Two rollers must turn at equal speed in opposite directions while one of them lifts. Design one gear that serves on both shafts; that makes 600 a year.

The shafts are 128 mm apart at rest and up to 136.5 mm when the geared end lifts alone. Drive must not be lost anywhere between. Each gear turns at up to 113 rpm and passes up to 58 N·m at low speed, both ways. Both keyways point the same way when the gears mesh.

Measure from the gear's inner end face. The shaft is 25 mm with an 8 x 7 x 28 key, and retaining rings hold the gear at 0 and 32 mm. A bearing block's face stands at 4 mm, with a 52 mm bore round the shaft. Bolt heads on it reach to 9.5 mm, 42 mm off the axis. A wall is at 45 mm. The back of the cover stands 78 mm off the axis, and nothing may touch it.

They run greased, in some plant dust.

The moving centres set the teeth, not the load. I choose module 8 with 16 teeth, which gives the 128 mm centres, and a pressure angle of 17.5 degrees. The tips are drawn out to 150 mm. At 136.5 mm centres the contact ratio is still 1.1; with ordinary 144 mm tips it would be 0.64, and drive would drop out between teeth. The root is 101 mm, so a mating tip clears it by 2.5 mm at rest.

A 44 mm hub, 12 mm long, enters the bearing block's bore and holds the teeth 2.5 mm clear of the bolt heads. The teeth are 20 mm wide.

The tooth gaps stand a quarter pitch off the keyway. Two identical gears then mesh with their keyways in line, and one part number does.

The material is C45 steel, turned, milled and broached, then hardened, with the bore ground afterwards. No stock hob cuts such long teeth. Four 6.6 mm holes take the milling fixture and a puller.

The part in CadQuery (millimetres):

```python
"""Gear. Long teeth: the contact ratio is 1.4 at rest, 1.2 at full lift, and 1.1 when the geared end lifts alone."""

from math import acos, cos, degrees, radians, sin, tan
import cadquery as cq

BEARING_BORE = 25
KEY_W = 8
KEY_RISE = 3.3
MODULE, TEETH, PRESSURE, BACKLASH, TIP_D, ROOT_D, FLANK_ROLL = 8, 16, 17.5, 0.7, 150, 101, 2.5
GEAR_W, GEAR_HUB_D, GEAR_L = 20, 44, 32
GEAR_HOLES = [(x, y) for x in (-25, 25) for y in (-25, 25)]  # for the milling fixture and a puller
CENTRES = MODULE * TEETH  # 2 less than the rollers' diameter, so that they press on each other at rest
CLEAR = {4: 4.5, 5: 5.5, 6: 6.6, 8: 9}


def keyed_bore(d, length):
    key = cq.Workplane("XY").box(d / 2 + KEY_RISE, KEY_W, length, centered=(False, True, False))
    return cq.Workplane("XY").circle(d / 2).extrude(length).union(key)


def tooth_gap():
    """On the x axis: involute flanks as three arcs each, and a round root that lets the mate's long tips pass."""
    pitch_r = CENTRES / 2
    base_r = pitch_r * cos(radians(PRESSURE))
    start = 90 / TEETH + degrees(BACKLASH / 2 / pitch_r - tan(radians(PRESSURE))) + PRESSURE
    last = degrees(tan(acos(base_r / (TIP_D / 2 + 0.5))))
    rolls = [radians(FLANK_ROLL + (last - FLANK_ROLL) * k / 6) for k in range(7)]
    flank = []
    for roll in rolls:
        a = radians(start) + roll
        flank.append((base_r * (cos(a) + roll * sin(a)), base_r * (sin(a) - roll * cos(a))))
    back = [(x, -y) for x, y in reversed(flank)]
    run_out = (flank[-1][0] + 16, flank[-1][1] + 8)

    gap = cq.Workplane("XY").moveTo(*flank[0])
    for k in (0, 2, 4):
        gap = gap.threePointArc(flank[k + 1], flank[k + 2])
    gap = gap.lineTo(*run_out).lineTo(run_out[0], -run_out[1]).lineTo(*back[0])
    for k in (0, 2, 4):
        gap = gap.threePointArc(back[k + 1], back[k + 2])
    return gap.threePointArc((ROOT_D / 2, 0), flank[0]).close()


gear = cq.Workplane("XY").workplane(offset=GEAR_L - GEAR_W).circle(TIP_D / 2).extrude(GEAR_W)
gap = tooth_gap().extrude(GEAR_L)
for k in range(TEETH):  # a quarter pitch off the keyway, so that two alike mesh
    gear = gear.cut(gap.rotate((0, 0, 0), (0, 0, 1), (90 + 360 * k) / TEETH))

gear = (
    gear.union(cq.Workplane("XY").circle(GEAR_HUB_D / 2).extrude(GEAR_L - GEAR_W))
    .cut(keyed_bore(BEARING_BORE, GEAR_L))
    .cut(cq.Workplane("XY").pushPoints(GEAR_HOLES).circle(CLEAR[6] / 2).extrude(GEAR_L))
)

result = gear
```
